A slim servo needs a bottom case that encloses its motor, holds its control board and lets the lead out. Take depths from the servo's top face and x from mid-length. The part meets a 30 x 10 mm case at depth 17.8, where that case has lips 21 mm long, 0.7 high and 0.48 thick along both broad walls, and it may reach down to depth 40. The motor, 10 mm round and 8 mm over flats, stands at x -7.14; its rear is at 33.0 and its solder tags end at 34.2. A sensor 8 mm across ends at 17.8, at x 8.7, and must not drop out. The board is 12.4 x 16.3 x 0.8 mm, upright at x 5.5, with its back 2.7 mm off mid-thickness and solder joints behind it. A rubber grommet with a neck 2.6 mm wide and 4.2 high leaves through the +x end, at the joint. Four 1.4 mm screws on a 27 x 7 mm pattern end at depth 23.4 and pull the case together. The volume is 30,000 a year.

Everything goes in from the open rim, so every feature is drawn along that one direction and the mould needs no slides. The material is PA6-GF30, with 0.8 mm broad walls, 1 mm end walls and a 1 mm floor at depth 35.5, which clears the motor's tags by 0.3 mm.

The board slides down two full-height grooves. They are 1.0 mm wide at the floor, where the draft makes them narrowest, and flared at the top. The flare at the +x end starts at depth 17.9 and cuts up to 0.37 mm into the screw's corner, which rises to 17.8. If it ended there, a skin 0.1 mm thick would be left over the cut and would trap the mould's core, so the flare's mouth is carried straight up by 0.1 mm, through the rim. About 1.3 mm stays free behind the board for solder.

One guide and a rib on the opposite wall end 0.1 mm behind the sensor, so it cannot leave its pocket. Two rests stand equally close behind the motor.

The grommet's notch is 2.4 mm wide and squeezes the 2.6 mm neck. The screws form their own threads in 1.2 mm pilots, 6.3 mm deep, inside solid corners; they enter 5.6 mm. Rebates with 0.05 mm play take the lips.

The part in build123d (millimetres):

```python
"""Bottom case."""

from collections import namedtuple
from math import radians, tan
from build123d import *

LENGTH, THICK, HEIGHT, CORNER_R = 30, 10, 35.5, 1.4
LOWER_SEAM = -17.8
EDGE_R = 0.4
DRAFT = 0.5
LEAD_IN = 0.3
SIDE_WALL, END_WALL, SKIN, RIB = 0.8, 1.0, 1.0, 0.8
ROOM_R, FLOOR_R = 0.4, 0.22  # inside corners
LIP_LENGTH = 21
LIP_HIGH = 0.7
LIP_PLAY = 0.05
LIP_THICK = (SIDE_WALL - LIP_PLAY) / 2
SCREW_X = 13.5
SCREW_Y = 3.5
SCREW_CLEAR_D = 1.5
PILOT_D = 1.2
PILOT_DEEP = 6.3
BOSS_R = 1.6
OUTPUT_X = 8.7
Bearing = namedtuple("Bearing", "bore outside width ball balls top")
LOWER = Bearing(bore=2.5, outside=6, width=1.8, ball=1.0, balls=8, top=-13)
THRUST_SHOULDER = 0.8  # of the deck under the lower bearing: it takes a push on the spline
Gear = namedtuple("Gear", "module teeth shift tip_d thinned")  # a mesh's backlash is what both its gears are thinned by
Stage = namedtuple("Stage", "pinion wheel top face centres")  # top and face: the wheel's
PINION, WHEEL, CENTRES = Gear(0.3, 8, 0.6, 3.26, 0.01), Gear(0.3, 26, -0.6, 8.04, 0.01), 5.1
ANODISED_WHEEL = WHEEL._replace(thinned=0.04)  # with room for its coat
STAGES = {  # wheels that overlap stay 0.2 apart with all end play and rock taken up
    1: Stage(PINION, ANODISED_WHEEL, top=-13.3, face=0.7, centres=CENTRES),
    2: Stage(PINION, ANODISED_WHEEL, top=-11.9, face=0.8, centres=CENTRES),
    3: Stage(Gear(0.3, 9, 0.7, 3.6, 0.02), Gear(0.3, 25, -0.7, 7.68, 0.01), top=-9.8, face=1.5, centres=CENTRES),
    4: Stage(PINION, WHEEL._replace(thinned=0.03), top=-6.6, face=2.8, centres=CENTRES),
    5: Stage(Gear(0.4, 9, 0.35, 4.6, 0.01), Gear(0.4, 19, -0.25, 8.1, 0.04), top=-3.1, face=3.0, centres=5.64),  # with room for the output's nickel
}
INNER_X = OUTPUT_X - STAGES[5].centres
OUTER_X = INNER_X - STAGES[4].centres
MOTOR_X = OUTER_X - STAGES[1].centres
MOTOR_FLATS = 8
MOTOR_LENGTH = 17
MOTOR_FACE = -16
MOTOR_REAR = MOTOR_FACE - MOTOR_LENGTH
POT_D = 8
POT_HIGH = 2.2
POT_TOP = LOWER.top - LOWER.width - THRUST_SHOULDER
BACKING_PLAY = 0.1
BOARD_WIDE = 12.4
BOARD_THICK = 0.8
BOARD_X = 5.5
BOARD_BACK = -2.7
GUIDE_TOP = POT_TOP - POT_HIGH - BACKING_PLAY
GUIDE_WALL = 0.9
GROOVE_DEEP = 0.6
GROOVE_PLAY, GROOVE_END_PLAY = 0.2, 0.3  # at the floor, where the draft leaves least: for a board 0.1 thicker and 0.15 wider
GROMMET_Z = -19.9
NECK_LONG = 2 * (LOWER_SEAM - GROMMET_Z)
NECK_WIDE = 2.4
SCREWS = [(sx * SCREW_X, sy * SCREW_Y) for sx in (1, -1) for sy in (1, -1)]
DOWN = (Align.CENTER, Align.CENTER, Align.MAX)


def case_outline(z):
    with BuildSketch(Plane.XY.offset(z)) as outline:
        RectangleRounded(LENGTH, THICK, CORNER_R)
    return outline.sketch


def drafted(outline, to_z, end_r=0.0):
    """The outline drawn along Z as far as to_z, narrowing by the mould's draft, its far edges rounded by end_r."""
    start = outline.center().Z
    with BuildPart() as prism:
        extrude(outline, amount=abs(to_z - start), dir=(0, 0, to_z - start))
        draft(prism.faces().filter_by(Axis.Z, reverse=True), Plane((0, 0, start), z_dir=(0, 0, to_z - start)), DRAFT)
        if end_r:
            fillet(prism.edges().group_by(Axis.Z)[-1 if to_z > start else 0], end_r)
    return prism.part


def corner_patches(radius):
    """At each screw, a round of that radius which runs out square to both faces of the corner."""
    size = 4 * radius
    with BuildSketch() as patches:
        with Locations([(x + (size / 2 - radius) * x / SCREW_X, y + (size / 2 - radius) * y / SCREW_Y) for x, y in SCREWS]):
            RectangleRounded(size, size, radius)
    return patches.sketch


def room_outline(z, wall=SIDE_WALL):
    """The inside of the case between its four screw bosses."""
    bosses = corner_patches(BOSS_R)
    with BuildSketch(Plane.XY.offset(z)) as outline:
        Rectangle(LENGTH - 2 * END_WALL, THICK - 2 * wall)
        add(bosses, mode=Mode.SUBTRACT)
        fillet([v for v in outline.vertices() if abs(v.X) > LENGTH / 2 - END_WALL - 0.01 or abs(v.Y) > THICK / 2 - wall - 0.01], ROOM_R)
    return outline.sketch


def lip_outline(z, wall=SIDE_WALL, play=0.0):
    """The lips along both broad walls, or with play the rebates that take them."""
    inner, outer = THICK / 2 - wall - 10 * play, THICK / 2 - SIDE_WALL + LIP_THICK + play
    with BuildSketch(Plane.XY.offset(z)) as outline:
        with GridLocations(0, inner + outer, 1, 2):
            Rectangle(LIP_LENGTH + 2 * play, outer - inner)
    return outline.sketch


floor, board_y = SKIN - HEIGHT, BOARD_BACK + BOARD_THICK / 2
slot_long, slot_wide = BOARD_WIDE + GROOVE_END_PLAY, BOARD_THICK + GROOVE_PLAY
with BuildPart() as bottom:
    add(drafted(case_outline(LOWER_SEAM), -HEIGHT, EDGE_R))
    add(drafted(room_outline(LOWER_SEAM), floor, FLOOR_R), mode=Mode.SUBTRACT)
    # two grooved guides for the board, from floor to rim
    guide_long, guide_front = GROOVE_DEEP + GROOVE_END_PLAY / 2 + GUIDE_WALL, board_y + slot_wide / 2 + GUIDE_WALL
    with BuildSketch(Plane.XY.offset(floor)):
        with Locations([(BOARD_X + side * (BOARD_WIDE / 2 - GROOVE_DEEP + guide_long / 2), guide_front) for side in (1, -1)]):
            Rectangle(guide_long, guide_front + (THICK - SIDE_WALL) / 2, align=(Align.CENTER, Align.MAX))
    extrude(amount=GUIDE_TOP - floor, taper=DRAFT)
    widening = 2 * (GUIDE_TOP - floor) * tan(radians(DRAFT))
    for flare, deep, slope in ((0, GUIDE_TOP - floor, DRAFT), (LEAD_IN, 2 * LEAD_IN, 30)):
        with BuildSketch(Plane.XY.offset(GUIDE_TOP)) as mouth:
            with Locations((BOARD_X, board_y)):
                Rectangle(slot_long + widening + 2 * flare, slot_wide + widening + 2 * flare)
        extrude(amount=-deep, taper=slope, mode=Mode.SUBTRACT)
    # the flare's mouth runs on through the rim, as it cuts into a screw's corner and would leave a skin over the cut
    extrude(mouth.sketch, amount=LOWER_SEAM - GUIDE_TOP, mode=Mode.SUBTRACT)
    # a rib on the wall before the board, and the guide at the lead's end, keep the sensor in its pocket
    with BuildSketch(Plane.XY.offset(floor)):
        with Locations((OUTPUT_X - POT_D / 8, POT_D / 2 - 0.3)):
            Rectangle(GUIDE_WALL, 1.6)
    extrude(amount=GUIDE_TOP - floor, taper=DRAFT)
    # rebates for the middle case's lips, and two rests under the motor's end cap
    extrude(lip_outline(LOWER_SEAM, play=LIP_PLAY), amount=-LIP_HIGH - 0.1, mode=Mode.SUBTRACT)
    with BuildSketch(Plane.XY.offset(floor)):
        with Locations([(MOTOR_X, side * (MOTOR_FLATS / 2 - 0.5)) for side in (1, -1)]):
            Rectangle(RIB, 2 * RIB)
    extrude(amount=MOTOR_REAR - BACKING_PLAY - floor, taper=DRAFT)
    # flared notch for the grommet's neck, and pilots for the screws
    for flare, deep, slope in ((0, NECK_LONG, DRAFT), (LEAD_IN, 2 * LEAD_IN, 30)):
        with BuildSketch(Plane.XY.offset(LOWER_SEAM)):
            with Locations((LENGTH / 2, 0)):
                Rectangle(4 * END_WALL, NECK_WIDE + 2 * flare)
        extrude(amount=-deep, taper=slope, mode=Mode.SUBTRACT)
    with Locations([(x, y, LOWER_SEAM) for x, y in SCREWS]):
        Cylinder(PILOT_D / 2, PILOT_DEEP, align=DOWN, mode=Mode.SUBTRACT)
        Cone(PILOT_D / 2, SCREW_CLEAR_D / 2, 0.4, align=DOWN, mode=Mode.SUBTRACT)

result = bottom.part
```
